Four arms of a washing drone each need a fitting between a 30 mm carbon tube and the body's folding joint, 400 a year, holding a rotor that lifts 75 N at 403 mm from the joint face. With that face's centre as datum and x outward, the body offers a 34 mm round face and a fork 14.2 mm wide with a 5 mm pin at y = -24, which takes two flanged bushes of 7 mm with 1 mm flanges; an M4 swing bolt at y = 21.7 pulls with 1,200 N on a 6 mm cross pin, 13.6 mm long, at x = 18, and a lever lying at y = 26, its cheeks 14.4 mm apart, is secured by a 2.5 mm spring pin at x = 6, y = 21.7. The tube must be replaceable and always return to the same angle, leads pass through to a 25 mm opening, and the same part has to serve both sides of the aircraft.

Symmetry about the plane that holds the bolt's axis and stands square to the pin lets one part, turned over, serve right and left. I mill it from 6061.

The body is a 34 mm round, 46 mm long. A 25 mm bore for the leads opens after 6 mm into a 30.04 mm seat, so the tube has a stop and sits 40 mm deep. A 1.2 mm sawn slit, open to the seat over its outer 22 mm, and two M3 screws clamp it there, which lets it come out again once its dowel is removed. A 3 mm dowel hole at x = 34 sets its angle.

On one side the hinge lug is 12 mm thick, and with the bush flanges fills 14 of the fork's 14.2 mm. On the other, a 14 mm ridge carries the cross pin. Beside the bolt's 4.4 mm slot, 9.2 mm of pin bears on it: 1,200 N / (9.2 x 6 mm) = 22 MPa.

The safety hole is 3 mm for the 2.5 mm pin, so it still drops in after the draw is reset. Cones at the ridge's edges push the pin back as the lever shuts.

CAD program (FreeCAD, mm):

```python
"""Rear sleeve."""

import math
import FreeCAD as App
import Part
from FreeCAD import Vector

CLEAR = {2.5: 2.9, 3: 3.4, 4: 4.5, 5: 5.5}
LEAD = 0.4  # chamfer at the mouth of a seat
TUBE_D = 30
SLEEVE_D = 34
WIRE_BORE = 25
TUBE_STOP = 6
TUBE_SEAT = 30.04  # clamped
DOWEL_D = 3
DOWEL_L = 5
SLEEVE_DOWEL = 34
FORK_L = 22
BORE_LEAD = 1
HINGE_Y = -24
KNUCKLE_R = 6
LUG_Z = 6
BUSH_D = 7
BLEND = 4.2
KNUCKLE_IN = HINGE_Y + KNUCKLE_R - 0.5
PAD_Z = 7
PAD_Y = 18
RIDGE_X = 22.5
RIDGE_Y = 26
DRAW_Y = 21.7
DRAW_D = 4
DRAW_SLOT = 4.4
TRUNNION_X = 18
TRUNNION_D = 6
HEAD_POCKET = ((17.5, 27), 7.4)
HEAD_FLOOR = 16.8
SAFETY_X = 6
SAFETY_HOLE = 3
SAFETY_RAMP = (2.8, PAD_Z + 0.5)
EAR_BOLTS, EAR_Y, SLIT, SLIT_SAW = (5, 14), -22, 1.2, 40

X, Y, Z = Vector(1, 0, 0), Vector(0, 1, 0), Vector(0, 0, 1)


def span(width, at=0):
    return at - width / 2, at + width / 2


def block(x, y, z):
    """A box between two limits on each axis."""
    return Part.makeBox(x[1] - x[0], y[1] - y[0], z[1] - z[0], Vector(x[0], y[0], z[0]))


def upright(x, y, diameter):
    """A drill along z, through the lugs and the pad."""
    return Part.makeCylinder(diameter / 2, 20, Vector(x, y, -10), Z)


def lead_in(mouth, way, diameter, size=LEAD):
    """Chamfers the mouth of a bore that runs along way."""
    r = diameter / 2
    return Part.makeCone(r + size, r - 0.2, size + 0.2, mouth, way)


def blend(way, z, side):
    """Three points of the arc from a flat at height z to the round."""
    r = SLEEVE_D / 2
    y = way * math.sqrt((r + BLEND) ** 2 - (z + BLEND) ** 2)
    centre = Vector(0, y, side * (z + BLEND))
    flat = Vector(0, y, side * z)
    on_round = centre * (r / (r + BLEND))
    middle = (flat - centre) + (on_round - centre)
    middle.normalize()
    return flat, centre + middle * BLEND, on_round


def barrel(rib_y, rib_z, pad_y):
    """The sleeve's section: a round with the hinge rib and the latch pad."""
    r = SLEEVE_D / 2
    pad_top, pad_low = Vector(0, pad_y, PAD_Z), Vector(0, pad_y, -PAD_Z)
    rib_top, rib_low = Vector(0, rib_y, rib_z), Vector(0, rib_y, -rib_z)
    a, b = blend(1, PAD_Z, 1), blend(-1, rib_z, 1)
    c, d = blend(-1, rib_z, -1), blend(1, PAD_Z, -1)
    lines = [
        Part.LineSegment(pad_low, pad_top),
        Part.LineSegment(pad_top, a[0]),
        Part.Arc(a[0], a[1], a[2]),
        Part.Arc(a[2], Vector(0, 0, r), b[2]),
        Part.Arc(b[2], b[1], b[0]),
        Part.LineSegment(b[0], rib_top),
        Part.LineSegment(rib_top, rib_low),
        Part.LineSegment(rib_low, c[0]),
        Part.Arc(c[0], c[1], c[2]),
        Part.Arc(c[2], Vector(0, 0, -r), d[2]),
        Part.Arc(d[2], d[1], d[0]),
        Part.LineSegment(d[0], pad_low),
    ]
    return Part.Face(Part.Wire([line.toShape() for line in lines]))


def knuckle(z, height):
    """The half round that reaches past the parting face."""
    disc = Part.makeCylinder(KNUCKLE_R, height, Vector(0, HINGE_Y, z))
    return disc.common(block((-2 * KNUCKLE_R, 0), (KNUCKLE_IN - 3 * KNUCKLE_R, KNUCKLE_IN), (z, z + height)))


def slit_saw_at():
    return length - 10, -TUBE_D / 2 + 4 - SLIT_SAW / 2


length, rib = 46, EAR_Y - 4
outside = HINGE_Y - KNUCKLE_R

part = barrel(outside, LUG_Z, RIDGE_Y).extrude(X * length)
part = part.fuse(knuckle(-LUG_Z, 2 * LUG_Z)).removeSplitter()

# relief below the rib, behind the fork
bend = Vector(FORK_L + rib - outside, rib, 0)
points = [(FORK_L, outside), (bend.x, bend.y), (length + 1, rib), (length + 1, -40), (FORK_L, -40)]
points = [Vector(x, y, -10) for x, y in points]
relief = Part.Face(Part.makePolygon(points + points[:1])).extrude(Z * 20)
relief = relief.makeFillet(4.2, [e for e in relief.Edges if (e.CenterOfMass - bend).Length < 0.01])

# pocket for the head, with round corners
pocket = block(HEAD_POCKET[0], (HEAD_FLOOR, HEAD_FLOOR + 12), span(HEAD_POCKET[1]))
pocket = pocket.makeFillet(2.1, [e for e in pocket.Edges if abs(e.Length - 12) < 0.01])

cuts = [
    relief,
    block((RIDGE_X, length + 1), (PAD_Y, 30), (-10, 10)),
    block((-1, RIDGE_X), (DRAW_Y - DRAW_D / 2, DRAW_Y - DRAW_D / 2 + 10), span(DRAW_SLOT)),
    pocket,
    upright(TRUNNION_X, DRAW_Y, TRUNNION_D),
    upright(SAFETY_X, DRAW_Y, SAFETY_HOLE),
]
for s in (1, -1):
    cuts.append(Part.makeCone(SAFETY_RAMP[0], 0, SAFETY_RAMP[0], Vector(SAFETY_X, RIDGE_Y, s * SAFETY_RAMP[1]), -Y))
cuts += [
    Part.makeCylinder((DOWEL_D - 0.02) / 2, DOWEL_L, Vector(SLEEVE_DOWEL, PAD_Y, 0), -Y),
    Part.makeCylinder(WIRE_BORE / 2, length, Vector(0, 0, 0), X),
    Part.makeCylinder(TUBE_SEAT / 2, length, Vector(TUBE_STOP, 0, 0), X),
    lead_in(Vector(length, 0, 0), -X, TUBE_SEAT),
    lead_in(Vector(0, 0, 0), X, WIRE_BORE, BORE_LEAD),
    upright(0, HINGE_Y, BUSH_D),
]
for s in (1, -1):
    cuts.append(lead_in(Vector(0, HINGE_Y, s * LUG_Z), Z * -s, BUSH_D))

# clamp ears: bolts and the sawn slit
x, y = slit_saw_at()
cuts += [upright(length - d, EAR_Y, CLEAR[3]) for d in EAR_BOLTS]
cuts += [
    Part.makeCylinder(SLIT_SAW / 2, SLIT, Vector(x, y, -SLIT / 2)),
    block((x, length + 5), span(SLIT_SAW, y), span(SLIT)),
]

for tool in cuts:
    part = part.cut(tool)

result = part.removeSplitter()
Part.show(result)
```
